In the terminal box of a 480 V generator, three identical conductors lead from the stator's cables to the circuit breaker, side by side at 45 mm centres.

Datum: the line where the plane of the insulator tops meets the breaker's contact plane. Distances run back from it, towards the stator cables.

- Two insulators with M10 threads, at 258 and 578 mm.
- Stator cable lug, M10, at 663 mm.
- Breaker terminal, M10, 158 mm below the insulator tops. Its contact face looks away from the insulators. It lies in a recess 34 mm wide that is open above and closed 18 mm below the bolt.
- A current transformer stands at 398 to 438 mm. Its window is 31 mm wide and reaches from 2.5 mm below the insulator tops to 8.5 mm above.
- Insulators, transformer and breaker are in place first; the conductor goes in from the breaker's side.
- 301 A continuous, under 2.5 A/mm² away from bolt holes.
- At least 8 mm of air between phases.
- Damp outdoor air. 450 a year.

The conductor must pass a 31 mm window and then drop 158 mm to the breaker. I make it from copper ETP, 30 × 6 mm, cut flat, bent once and left bare. In damp air its joints need contact grease.

- **Section:** 301 / 180 = 1.7 A/mm², and 2.6 across an 11 mm hole. A 4 mm bar would already stand at the limit of 2.5. Over 0.85 m the bar has 83 µΩ and loses 7.5 W.
- **Width:** 30 mm clears the window and the 34 mm recess, and leaves 15 mm of air to the next phase.
- **Shape:** the long leg is straight, so it can be threaded through the transformer from the breaker's side. The only bend comes after it, with an inside radius of 8 mm, more than the thickness, to keep the copper from cracking.
- **Ends:** both stop 15 mm past their bolt holes. At the breaker that leaves 3 mm to the floor of the recess.

Three holes in the long leg take the cable lug and both insulators; one in the short leg takes the terminal.

The model, in FreeCAD:

```python
"""Phase bar.

The brief's datum is the line Y = 488, Z = 600. Its distances run from there towards -Y; Z points up, and X = 0 is the middle of the bar's width.
"""

from math import cos, radians, sin

import FreeCAD as App
import Part
from FreeCAD import Vector

X, Y, Z = Vector(1, 0, 0), Vector(0, 1, 0), Vector(0, 0, 1)

BREAKER = (1248, 330)
TERMINAL_Y = 488
TERMINAL_DZ = 112
BAR_W = 30
BAR_T = 6
BAR_Z = 600
BAR_END_Y = -190
INSULATOR_YS = (-90, 230)

terminal = BREAKER[1] + TERMINAL_DZ
end_z = terminal - 15
r = 8  # the inside radius
bend_y, bend_z = TERMINAL_Y - r, BAR_Z - r


def point(y, z):
    return Vector(-BAR_W / 2, y, z)


def bend(radius):
    """A quarter arc about the bend's centre, from the top of the bar to its leg."""
    middle = point(bend_y + radius * cos(radians(45)), bend_z + radius * sin(radians(45)))
    return Part.Arc(point(bend_y, bend_z + radius), middle, point(bend_y + radius, bend_z)).toShape()


def line(a, b):
    return Part.LineSegment(point(*a), point(*b)).toShape()


# The section of the bent sheet
section = Part.Wire([
    line((BAR_END_Y, BAR_Z + BAR_T), (bend_y, BAR_Z + BAR_T)),
    bend(r + BAR_T),
    line((TERMINAL_Y + BAR_T, bend_z), (TERMINAL_Y + BAR_T, end_z)),
    line((TERMINAL_Y + BAR_T, end_z), (TERMINAL_Y, end_z)),
    line((TERMINAL_Y, end_z), (TERMINAL_Y, bend_z)),
    bend(r),
    line((bend_y, BAR_Z), (BAR_END_Y, BAR_Z)),
    line((BAR_END_Y, BAR_Z), (BAR_END_Y, BAR_Z + BAR_T)),
])
bar = Part.Face(section).extrude(X * BAR_W)

# bar end 30: a hole of 11, 15 from the end
holes = [Part.makeCylinder(11 / 2, BAR_T + 2, Vector(0, y, BAR_Z - 1), Z)
         for y in (BAR_END_Y + 15, *INSULATOR_YS)]
holes.append(Part.makeCylinder(11 / 2, BAR_T + 2, Vector(0, TERMINAL_Y - 1, terminal), Y))

result = bar.cut(holes)
Part.show(result)
```
